- Purpose: hangs the face of a drive motor under two cross channels of a rover, and lets the motor move to tension its chain.
- Datum: in the plane of the motor's face, over the front axle, level with the channels' undersides. Sizes in mm.
- Threads for M5 bolts in the channels, all 17 inboard: at 15 ahead, and at 15, 80 and 110 behind.
- Motor axis: 152.5 behind, 66 below. Pilot 32 across; four M5 threads on a 42 circle, at 45°.
- Front axle: 20 across, 114 below.
- Travel: at least 8 straight back from that position.
- The chain's near side runs 8.7 outboard of the face. The part and its screw heads stay inside that.
- Loads: 690 N chain pull, 13 outboard of the face, forward and 40° down in the lower run when driving ahead, forward and 5° up in the upper run in reverse; 17 N m motor torque. The motor's far end has its own support.
- Snow, −40 °C; one a year.

Driving ahead is the worst case: the chain pulls 530 N forward, 66 mm below the bolts, and 440 N down, 168 mm behind the first bolt. That makes 109 N m about the first bolt, and 126 N m with the motor's own torque. So the plate reaches under both channels. The two rear bolts share the prying force. Their middle is 110 mm behind the first bolt, so it is about 1150 N. From their 10 mm washers to the middle of the web is 13.5 mm, and some 60 mm of the flange's length bends, so 3 mm sheet sees about 170 MPa; 5052-H32 yields at about 190.

One piece of 3 mm 5052 sheet does it, laser-cut with a single bend. The web stands in the plane of the chain's pull, where sheet is stiff. The flange turns inboard, away from the chain. With low screw heads on the web, the stack is 5.8 mm, inside the 8.7 mm allowed.

Four slots, 5.5 mm wide with 9 mm of travel, let the motor slide back. They run forward from the bolts, so the chain goes on with the motor fully forward. A 32.3 mm hole centres the motor on its pilot. The web slopes up toward the front, clear of the axle, and has a 46 mm window where it carries little.

The model, in build123d:

```python
"""Motor plate. Slides back in its slots to tension the chain."""

from math import cos, radians, sin, tan
from build123d import *

AXLE_Z = 340
FRONT_PHASE = 176  # first spoke of the front right wheel, from +y toward +z
PLATE_T = 3
CLEAR = {2.5: 2.9, 3: 3.4, 4: 4.5, 5: 5.5, 8: 8.4, 12: 12.4, 16: 16.4}
CROSS_SCREW_ANGLE = 30
HUB_KEY_ANGLE = CROSS_SCREW_ANGLE + 180
RAIL = 25
RAIL_Z = AXLE_Z + 89
NUT_PAIR = 30
MOTOR_CHANNEL_Y = 95
CHAIN_WHEEL_TEETH = 42
CHAIN_CENTRES = 159.8
MOTOR_X = 71
MOTOR_PILOT = 32
MOTOR_PCD = 42
MOTOR_BOLT_X, MOTOR_FLANGE, MOTOR_RIM, TAKE_UP, SLOT_END = 54, 32, 36, 9, 6  # the motor slides back by the take-up
MOTOR_WINDOW = (88, -42, 46)  # y, z from the channels, across
RAIL_TOP = RAIL_Z + RAIL
SHAFT_ANGLE = FRONT_PHASE - HUB_KEY_ANGLE
CHAIN_ANGLE = SHAFT_ANGLE + 6 * 360 / CHAIN_WHEEL_TEETH
MOTOR_Y, MOTOR_Z = CHAIN_CENTRES * cos(radians(CHAIN_ANGLE)), AXLE_Z + CHAIN_CENTRES * sin(radians(CHAIN_ANGLE))


def polar(radius, angle):
    return Vector(radius * cos(radians(angle)), radius * sin(radians(angle)))


def band(plane, edges, near, far):
    """The section of a sheet that lies between two offsets to the left of a line of straights and arcs."""
    def beside(edge, part, offset):
        return edge @ part + (edge % part).rotate(Axis.Z, 90) * offset

    with BuildSketch(plane) as section:
        with BuildLine():
            for offset in (near, far):
                for edge in edges:
                    start, middle, end = (beside(edge, part, offset) for part in (0, 0.5, 1))
                    Line(start, end) if edge.geom_type == GeomType.LINE else ThreePointArc(start, middle, end)
            Line(beside(edges[0], 0, near), beside(edges[0], 0, far))
            Line(beside(edges[-1], 1, near), beside(edges[-1], 1, far))
        make_face()
    return section.sketch


def rounded_line(corners, radius):
    """Straights through the corners, joined by arcs."""
    corners, edges = [Vector(*corner) for corner in corners], []
    start = corners[0]
    for before, corner, after in zip(corners, corners[1:], corners[2:]):
        into, out = (corner - before).normalized(), (after - corner).normalized()
        setback = radius * tan(radians(into.get_angle(out)) / 2)
        edges += [Edge.make_line(start, corner - into * setback), Edge.make_tangent_arc(corner - into * setback, into, corner + out * setback)]
        start = corner + out * setback
    return [*edges, Edge.make_line(start, corners[-1])]


def bent_section(plane, corners, thick):
    """A bent sheet about its middle line; the inside radius is one thickness."""
    return band(plane, rounded_line(corners, 1.5 * thick), -thick / 2, thick / 2)


MOTOR_HOLES = [polar(MOTOR_PCD / 2, 45 + 90 * k) for k in range(4)]


def motor_bracket_section():
    """Flange under the cross channels, web hanging at x = 0 to PLATE_T."""
    return bent_section(Plane.XZ, [(PLATE_T - MOTOR_FLANGE, -PLATE_T / 2), (PLATE_T / 2, -PLATE_T / 2), (PLATE_T / 2, MOTOR_Z - RAIL_TOP - MOTOR_RIM - 1)], PLATE_T)


front, back, axis = -NUT_PAIR / 2 - TAKE_UP - SLOT_END, MOTOR_Y + MOTOR_RIM, MOTOR_Z - RAIL_TOP
with BuildPart() as plate:
    extrude(motor_bracket_section(), 2 * back, both=True)
    with BuildSketch(Plane.YZ) as web:
        Polygon((front, 1), (front, -24), (MOTOR_Y - MOTOR_RIM, axis - MOTOR_RIM), (back, axis - MOTOR_RIM), (back, 1), align=None)
        fillet(web.vertices().group_by(Axis.Y)[0], 10)
        with Locations(MOTOR_WINDOW[:2]):
            Circle(MOTOR_WINDOW[2] / 2, mode=Mode.SUBTRACT)
        with Locations((MOTOR_Y, axis)):
            Circle(MOTOR_PILOT / 2 + 0.15, mode=Mode.SUBTRACT)
            with Locations(*MOTOR_HOLES):
                Circle(CLEAR[5] / 2, mode=Mode.SUBTRACT)
    extrude(amount=MOTOR_FLANGE, both=True, mode=Mode.INTERSECT)
    with BuildSketch():
        with Locations(*[(MOTOR_BOLT_X - MOTOR_X, y - TAKE_UP / 2) for y in (0, MOTOR_CHANNEL_Y)]), GridLocations(0, NUT_PAIR, 1, 2):
            SlotCenterToCenter(TAKE_UP, CLEAR[5], rotation=90)
    extrude(amount=-PLATE_T, mode=Mode.SUBTRACT)

result = plate.part
```
